A ball screw hangs at the top of a lifting mast. This part carries it. Datum: the screw's axis and the top ends of two guide channels; x forward, y across.

- Channels: they support the part from below, x = -45 to 40, y = 158 to 198 on each side. Posts stand beyond ±198.
- In front, a steel wall at x = 61 sends four M10 bolts back, at y = ±80 and ±175, 12.7 above the channel ends. They reach 20 past the wall's face.
- Behind, the moving carriage passes at x = -68.
- Bearing housing: spigot 69.94 in diameter, flange 112 on top, four M8 bolts on a 96 circle at 45°.
- Two rubber stops with M6 studs hang below at x = -16, y = ±148.
- Load: 6 kN down at each lift, 20 kN if the lift jams.
- Damp, chilled store. 45 a year.

The load hangs midway between two supports, so this is a short beam with a hole at its worst place. Between the channels' inner edges the span is 317. The room from carriage to wall allows 121 of width, 8 clear of the carriage, and the 70 mm bore leaves 51 of it. In 25.4 mm plate a normal lift gives 6 kN × 317 / 4 over 5,480 mm³, or 87 MPa. A jam at 20 kN gives 289 MPa, still below the yield of S355.

The thickness also puts the M10 threads in the middle of the front edge, tapped 22 deep. The bolts draw the plate against the wall, while the weight rests on the channels, not on the bolts.

The part is 388 long, 4 short of each post, so it drops in from above. The outline is laser-cut; the bore is finished on the mill, since it centres the screw. The M8 and M6 holes are tapped through.

The model, in CadQuery:

```python
"""Lift head."""

from math import radians, tan
import cadquery as cq

T16 = 15.88
T25 = 25.4
PITCH = {3: 0.5, 4: 0.7, 5: 0.8, 6: 1, 8: 1.25, 10: 1.5, 12: 1.75, 16: 2}

POST_X = 127
POST_W = 63.5
POST_Y = 230
POST_IN = POST_Y - POST_W / 2
BUFFER_X = 50
CHEEK_IN = 140
SCREW_X = 66
CARTRIDGE_D = 70
LIFT_HEAD_BOLT_Y = (-175, -80, 80, 175)
BUFFERS = [(BUFFER_X, side * (CHEEK_IN + T16 / 2)) for side in (-1, 1)]


def blind_taps(d, points, depth, on):
    """Tapped holes into the face on that plane, drilled three pitches deeper."""
    core, drilled = round(d - PITCH[d] + 0.001, 1), depth + 3 * PITCH[d]
    tap = (
        cq.Workplane("XZ")
        .polyline([
            (0, 0),
            (d / 2, 0),
            (d / 2, -depth),
            (core / 2, -depth),
            (core / 2, -drilled),
            (0, -drilled - core / 2 / tan(radians(59))),
        ])
        .close()
        .revolve(360, (0, 0, 0), (0, 1, 0))
        .val()
    )
    return on.pushPoints(points).eachpoint(lambda loc: tap.moved(loc), True)


def make_lift_head():
    """Rests on the guide channels and carries the lift screw"""
    x0, x1 = 6 - SCREW_X, POST_X - SCREW_X
    plate = (
        cq.Workplane("XY")
        .moveTo((x0 + x1) / 2, 0)
        .rect(x1 - x0, 2 * (POST_IN - 4))
        .extrude(T25)
        .edges("|Z")
        .fillet(6)
    )
    plate = (
        plate.faces(">Z")
        .workplane(origin=(0, 0, T25))
        .hole(CARTRIDGE_D)
        .polarArray(96 / 2, 45, 360, 4)
        .hole(8)
        .pushPoints([(x - SCREW_X, y) for x, y in BUFFERS])
        .hole(6)
    )
    front = cq.Workplane("YZ", origin=(x1, 0, 0))
    return plate.cut(blind_taps(10, [(y, T25 / 2) for y in LIFT_HEAD_BOLT_Y], 22, front))


result = make_lift_head()
```
